A pool robot swims at 0.4 m/s and reverses often. Design its right-hand propeller. Datum: z along the shaft, 0 at the hub's motor side, in mm.

- Shaft: seat 5.96 across with two flats 3.96 apart, from z -0.2 to 3.6, then an M3 thread with a lock nut, 5.5 across flats. The nut is run up snug against the hub, which it holds on the seat's end.
- Guard ring: bore 49.5, from z -5 to 10. Screw heads behind the propeller reach z -0.7, out to 10 from the axis.
- Duty: about 0.87 N of thrust at 3,800 rpm, for 3.1 mN m.
- Torque: 10 mN m when blocked; 0.43 N m if someone runs the nut on without holding the shaft.
- Water, and knocks from children's hands.
- 120 a year.

Two blades, 40 mm across, leave more than 4 mm to the guard ring, room for a ring that gives under a knock. A pitch of 15 mm at 3,800 rpm advances 0.95 m/s, more than twice the swimming speed, so the blades still push hard when the robot is under way. The sections are plain ellipses, since it must work astern as well; they thin from 2.8 mm at the root to 1.2 mm at the tip.

Resin printing gives thin, smooth blades without a mould, which 120 a year would not repay.

The hub is 12 mm across and 5 mm long. Its pocket has two flats 4.1 mm apart and ends in a 1.4 mm web, which the nut holds against the seat's end. The nut's 0.43 N m is the worst case, not the motor: it puts about 39 MPa on the flats, against some 60 that the resin bears.

CAD program (CadQuery, mm):

```python
"""Right propeller. The origin is the middle of the hub, at the brief's z 2.5; z points away from the motor."""

import math
import cadquery as cq

HUB_L = 5
SHAFT_LEAD_IN = 0.3
HUB_BORE = 6.1
HUB_FLATS = 4.1
HUB_WEB = 1.4
WEB_HOLE = 3.2
PROP_HUB_D, PROP_PITCH, BLADES = 12, 15, 2  # the lock nut is only run up snug
BLADE = [(4, 7.5, 2.8), (10, 10, 2.0), (16, 9, 1.4), (20, 5, 1.2)]  # radius, chord, thickness

sections = [
    cq.Workplane("YZ", origin=(radius, 0, 0))
    .ellipse(
        chord / 2, thickness / 2, rotation_angle=math.degrees(math.atan(PROP_PITCH / (2 * math.pi * radius)))
    )
    .val()
    for radius, chord, thickness in BLADE
]
blade = cq.Workplane(obj=cq.Solid.makeLoft(sections))

propeller = cq.Workplane("XY").cylinder(HUB_L, PROP_HUB_D / 2).edges("%CIRCLE").chamfer(0.4)
for i in range(BLADES):
    propeller = propeller.union(blade.rotate((0, 0, 0), (0, 0, 1), i * 360 / BLADES))

# pocket with two flats
pocket = (
    cq.Workplane("XY", origin=(0, 0, HUB_L / 2 - HUB_WEB))
    .circle(HUB_BORE / 2)
    .extrude(-HUB_L)
    .intersect(cq.Workplane("XY").box(PROP_HUB_D, HUB_FLATS, 4 * HUB_L))
)
propeller = (
    propeller.cut(pocket)
    .faces("<Z")
    .wires(cq.selectors.LengthNthSelector(0))
    .edges()
    .chamfer(SHAFT_LEAD_IN)
)

result = propeller.faces(">Z").workplane(origin=(0, 0, 0)).hole(WEB_HOLE)
```
